End stop for a robot's shoulder: this part rides in the arm's floor and meets fixed steel dogs at both ends of the swing, together with a partner on the right side. Angles are from the arm's length, heights from the floor's upper face.
- Floor window: through 16 mm, radii 57.5 to 73.5, from 50 to 130°; front inner corner R8, others R3. M4 threads on Ø104 at 90 and 135°.
- Dogs: 7 wide and 18° long, at radius 61.5 (at 0° from the wall's normal) and 69.5 (at 180°). They reach from −17 up to −8.5.
- Contact at ±90.5° of swing, one dog on each partner.
- The drive may push with 500 N m without leaving a mark.
- Runaway: 205 J plus the drive's push, shared by two contacts, stopped within about 5°. The part may be spent, the dogs not.
- Replaced from above. 100 a year.

Something has to give in a runaway, and it should be this part, not the steel dogs. So it is milled from 6061-T6, with two noses that crush. Each is 7 mm wide and 8 high and yields at 56 mm² × 275 MPa = 15.4 kN. The drive's 500 N m puts only 500 / 0.131 m = 3.8 kN on it.

The inner nose begins at 99.5° and the outer at 80.5°, each half a dog's length beyond its dog's middle at contact. Behind each nose a rib runs on to the window's end, so the force goes into the floor and not into the screws. Above each nose the metal is cut away for 12°, so it stands free and can swell.

The plug fills the window with 0.1 mm of play, and its underside passes 0.5 mm over the dogs. An 8 mm head rests on the floor with two M4 screws. For another stop angle, only the noses and the cuts above them move.

The part in CadQuery (millimetres):

```python
"""Left buffer. Drops into a window in the arm's floor, under the shoulder lid. Its heels bear on the window's ends, and the dogs pass under its plug"""

import math
import cadquery as cq

SWING_LIMIT = 90
CLEAR = {3: 3.4, 4: 4.5, 5: 5.5, 6: 6.6, 8: 9}
SEAT_1_Z = 152
CASE_1_T = 16
RING_H = 17
STOP_AT, STOP_R, STOP_LANE_W, STOP_DEPTH, STOP_CORNER_R = SWING_LIMIT + 0.5, 65.5, 8, 8, 3  # the two lanes meet at STOP_R
DOG_W = 7
DOG_ARC = 18
STOP_WINDOW, STOP_PLAY, BUFFER_FIT = (50, 130), 0.5, 0.1  # angles from the arm's length
STOP_SWEEP_R = 8
CRUSH_H, CRUSH_ARC, CRUSH_ROOM_ARC, CRUSH_ROOM_W = 8, 12, 3, 9.5
BUFFER_HEAD_T, BUFFER_HEAD_R, BUFFER_HEAD_ARC, BUFFER_EAR_R = 8, 51.5, (45, 138), 5
BUFFER_SCREWS = (104, [90, 135])  # clear of the window's R8 corner; uneven, so that left and right can't be swapped
FLOOR_Z = 192
ARM_FLOOR_T = 10
BOSS_1_H = 6
DECK_Z = FLOOR_Z + ARM_FLOOR_T
RING_Z = SEAT_1_Z + CASE_1_T


def polar(r, a):
    return r * math.cos(math.radians(a)), r * math.sin(math.radians(a))


def sector(r, width, start, end, height, z=0):
    """Part of a ring about the origin, between two angles."""
    inner, outer, middle = r - width / 2, r + width / 2, (start + end) / 2
    return (
        cq.Workplane("XY", origin=(0, 0, z))
        .moveTo(*polar(outer, start))
        .threePointArc(polar(outer, middle), polar(outer, end))
        .lineTo(*polar(inner, end))
        .threePointArc(polar(inner, middle), polar(inner, start))
        .close()
        .extrude(height)
    )


INNER_LANE, OUTER_LANE = STOP_R - STOP_LANE_W / 2, STOP_R + STOP_LANE_W / 2
NOSES = [(INNER_LANE, STOP_AT + DOG_ARC / 2, 1), (OUTER_LANE, 180 - STOP_AT - DOG_ARC / 2, -1)]
BUFFER_FOOT = RING_Z + RING_H + STOP_PLAY - DECK_Z
BUFFER_PLUG_T = ARM_FLOOR_T + BOSS_1_H - STOP_DEPTH


def at_screws(d):
    """Round bars of this diameter at the screws, as tall as the head."""
    circle, (first, last) = BUFFER_SCREWS
    return cq.Workplane("XY").polarArray(circle / 2, first, last - first, 2).circle(d / 2).extrude(BUFFER_HEAD_T)


def buffer_head():
    outer = STOP_R + STOP_LANE_W - BUFFER_FIT
    head = sector((outer + BUFFER_HEAD_R) / 2, outer - BUFFER_HEAD_R, *BUFFER_HEAD_ARC, BUFFER_HEAD_T)
    head = head.union(at_screws(2 * BUFFER_EAR_R))
    head = head.edges("|Z").filter(lambda e: math.hypot(e.Center().x, e.Center().y) < STOP_R).fillet(3.5)
    return head.edges("|Z").filter(lambda e: math.hypot(e.Center().x, e.Center().y) > STOP_R).fillet(2)


def buffer_plug(depth):
    """The window's outline, less the fit all round, down to this depth."""
    half, turn = STOP_LANE_W - BUFFER_FIT, math.degrees(BUFFER_FIT / STOP_R)
    inner, outer, front, rear = STOP_R - half, STOP_R + half, STOP_WINDOW[0] + turn, STOP_WINDOW[1] - turn
    plug = sector(STOP_R, 2 * half, front, rear, -depth)
    for r, angle, radius in ((inner, front, STOP_SWEEP_R), (outer, front, STOP_CORNER_R), (inner, rear, STOP_CORNER_R), (outer, rear, STOP_CORNER_R)):
        corner = cq.selectors.NearestToPointSelector((*polar(r, angle), -depth / 2))
        plug = plug.edges("|Z").edges(corner).fillet(radius)
    return plug


buffer = buffer_head().union(buffer_plug(BUFFER_PLUG_T))

# Each rib runs from its nose's tip to the window's end.
for r, tip, push in NOSES:
    rib = sector(r, DOG_W, tip, 90 + 90 * push, BUFFER_FOOT)
    buffer = buffer.union(rib.intersect(buffer_plug(-BUFFER_FOOT)))

# Room over each nose, so that it stands free and can swell.
for _, tip, push in NOSES:
    room = sector(
        STOP_R - push * CRUSH_ROOM_W / 2,
        CRUSH_ROOM_W,
        tip - push * CRUSH_ROOM_ARC,
        tip + push * CRUSH_ARC,
        BUFFER_HEAD_T - BUFFER_FOOT,
        z=BUFFER_FOOT + CRUSH_H,
    )
    buffer = buffer.cut(room.edges("|Z").fillet(3.5))

result = buffer.cut(at_screws(CLEAR[4]))
```
